- Upper arm of a toy robot: joins a hard shoulder cap to a soft forearm that must swivel about the link.
- Datum: where the link's axis crosses the shoulder's; distances run down the link.
- Shoulder cap (ABS, joined for good): a socket with its mouth at 4.2 mm, 5.8 mm deep. The mouth is eight-sided, about 5.9 × 6.1 mm. The socket narrows to 0.7 of that, its far end 0.36 mm off-centre outward.
- Forearm (TPU, can be warmed for fitting): its seat is at 14.5 mm, on the floor of a round hollow in which the link must turn, 7.4 mm across there and wider above. Below lies a round bore, 4.8 mm across and 5.5 mm long, then a pocket 6.3 mm across and about 2 mm deep.
- Loads: 70 N pull along the link. Sideways knocks land on the fist, 20 mm beyond the forearm's seat.
- White; 100,000 a year.

One end is fixed and the other turns, so the two ends differ on one small ABS moulding.

The upper end is a tapered tenon that grows out of the full section, with 0.05 mm a side for the bond. It can't turn in the eight-sided socket, and about 90 mm² of bond sees less than 1 MPa at 70 N.

The lower end is a 5 mm peg. The soft bore is 0.2 mm smaller and gives the friction. A 6.5 mm barb with a square shoulder snaps into the pocket; its 13.5 mm² ledge carries 70 N at 5.2 MPa, and its 40-degree lead eases it in.

The weak place is the peg's root. A 30 N knock at the fist gives 30 × 20 / 12.3 = 49 MPa, above the 40 to 45 MPa at which ABS yields. So the root has a 0.35 mm radius and I claim no more than 20 N sideways, which gives 33 MPa.

The part in CadQuery (millimetres):

```python
"""Arm link."""

import math
import cadquery as cq

DRAFT = 1.0
LINK_SPLAY = 11
LINK_TOP, LINK_L = 4.2, 14.5  # where it leaves the cap and meets the forearm, down the link's axis from the shoulder's
LINK_SECTION, LINK_CORNER_R = [(2.9, 0.5), (2.1, 3)], 1.6
TENON_L = 5.8
TENON_SCALE = 0.7
ELBOW_PEG_D, ELBOW_GRIP, ELBOW_ROOT_R = 5, 5.5, 0.35
BARB_D, BARB_LAND, BARB_LEAD, BARB_TIP_D = 6.5, 0.3, 40, 4  # lead: degrees a side


def tan(degrees):
    return math.tan(math.radians(degrees))


def both_sides(points):
    """A symmetric outline from its right half."""
    return points + [(-x, y) for x, y in reversed(points) if x]


TENON_SHIFT = TENON_L * tan(LINK_SPLAY + DRAFT) - (1 - TENON_SCALE) * LINK_SECTION[0][0]


def link_section(scale=1):
    (a, b), (c, d) = LINK_SECTION
    points = [(x * scale, y * scale) for x, y in both_sides([(c, -d), (a, -b), (a, b), (c, d)])]
    return cq.Sketch().polygon(points + points[:1]).vertices(">Y or <Y").fillet(LINK_CORNER_R * scale)


def tenon():
    """The link's tapered end. Its inner side rises square to the shoulder's axis, with draft."""
    end = link_section(TENON_SCALE).moved(cq.Location(cq.Vector(TENON_SHIFT, 0, TENON_L)))
    return cq.Workplane("XY", origin=(0, 0, -LINK_TOP)).placeSketch(link_section(), end).loft()


def elbow_peg():
    """The elbow's peg and its barb, from the square shoulder down to the axis."""
    r, root = ELBOW_PEG_D / 2, ELBOW_PEG_D / 2 + ELBOW_ROOT_R + 0.02
    land = -ELBOW_GRIP - BARB_LAND
    end = land - (BARB_D - BARB_TIP_D) / 2 / tan(BARB_LEAD)
    return (
        cq.Workplane("XZ", origin=(0, 0, -LINK_L))
        .moveTo(0, 1)
        .lineTo(root, 1)
        .lineTo(root, 0)
        .lineTo(r + ELBOW_ROOT_R, 0)
        .tangentArcPoint((r, -ELBOW_ROOT_R), relative=False)
        .lineTo(r, -ELBOW_GRIP)
        .lineTo(BARB_D / 2, -ELBOW_GRIP)
        .lineTo(BARB_D / 2, land)
        .lineTo(BARB_TIP_D / 2, end)
        .lineTo(0, end)
        .close()
        .revolve(360, (0, 0, 0), (0, 1, 0))
    )


def make_arm_link():
    """Down -z from the shoulder's axis: a tenon for the cap, and a barbed peg that is pushed into the warm, soft forearm."""
    return (
        cq.Workplane("XY", origin=(0, 0, -LINK_TOP))
        .placeSketch(link_section())
        .extrude(LINK_TOP - LINK_L)
        .union(tenon())
        .union(elbow_peg())
    )


result = make_arm_link()
```
